The rear flap of a small music box needs something for its catch to hold. Please design the piece that stands on the flap's inner face and snaps under a spring wire.

Take that inner face as datum. The flap has a blind hole, 2.0 mm across and 1.8 deep, for your part. The wire is 0.6 mm thick and runs across the hole's axis. Its centre lies 2.6 mm out from the face and, when free, 1.18 mm above the axis. It gives about 5 N per mm there. A partition stands 5.5 mm from the face.

The flap must stay shut when the box is turned over, with the wire pressing lightly so that nothing rattles, and let go at a pull of 1.5 to 5 N on your part. It is opened by thumb whenever the owner takes out the key, indoors. We need 150 a year.

The catch has to hold, release at a set pull and find its own way back, so the part is a round stud with a bulb. It is turned from C360 brass, which cuts cleanly at this size and slides well on steel wire.

The 1.96 mm shank enters the 2.0 hole with room for glue. Its radius is 0.98, and the free wire's lower side lies at 0.88, so the wire is lifted 0.1 mm and presses without play.

Behind the wire the stud widens to 2.7 mm on a flank at 38° to its axis. To let go, the wire must rise 0.37 mm more, 0.47 in all: 0.47 × 5 = 2.4 N. On that flank, with friction of 0.15 to 0.3, the pull comes to 2.5 to 3.4 N.

Past a 0.2 mm land the nose tapers at about 29° to 1 mm across, so closing is easier than opening. The tip stands 4.9 mm from the flap, 0.6 short of the partition.

The model, in CadQuery:

```python
"""Catch stud. Stands in the rear flap's inner face; its bulb snaps under the wire."""

import math
import cadquery as cq

CASE_D = 65
DOOR_T = 2.5
SNAP_NECK = 2
SNAP_BULB = 2.7
SNAP_FLANK = 38
SNAP_L = 4.9
SNAP_SEAT = 1.8
SNAP_WIRE = 0.6
SNAP_Y = 27.4
PLAY = 0.04


def spun(section):
    """Revolves a half section about Z."""
    return cq.Workplane("XZ").polyline(section).close().revolve(360, (0, 0), (0, 1))


SNAP_FOOT = CASE_D / 2 - DOOR_T - SNAP_Y + SNAP_WIRE / 2 * math.tan(math.radians(SNAP_FLANK / 2))
SNAP_CREST = SNAP_FOOT + (SNAP_BULB - SNAP_NECK + PLAY) / 2 / math.tan(math.radians(SNAP_FLANK))
SNAP_SECTION = [(0, -SNAP_SEAT), ((SNAP_NECK - PLAY) / 2, -SNAP_SEAT), ((SNAP_NECK - PLAY) / 2, SNAP_FOOT), (SNAP_BULB / 2, SNAP_CREST), (SNAP_BULB / 2, SNAP_CREST + 0.2),
                (SNAP_NECK / 4, SNAP_L), (0, SNAP_L)]

stud = spun(SNAP_SECTION)

result = stud
```
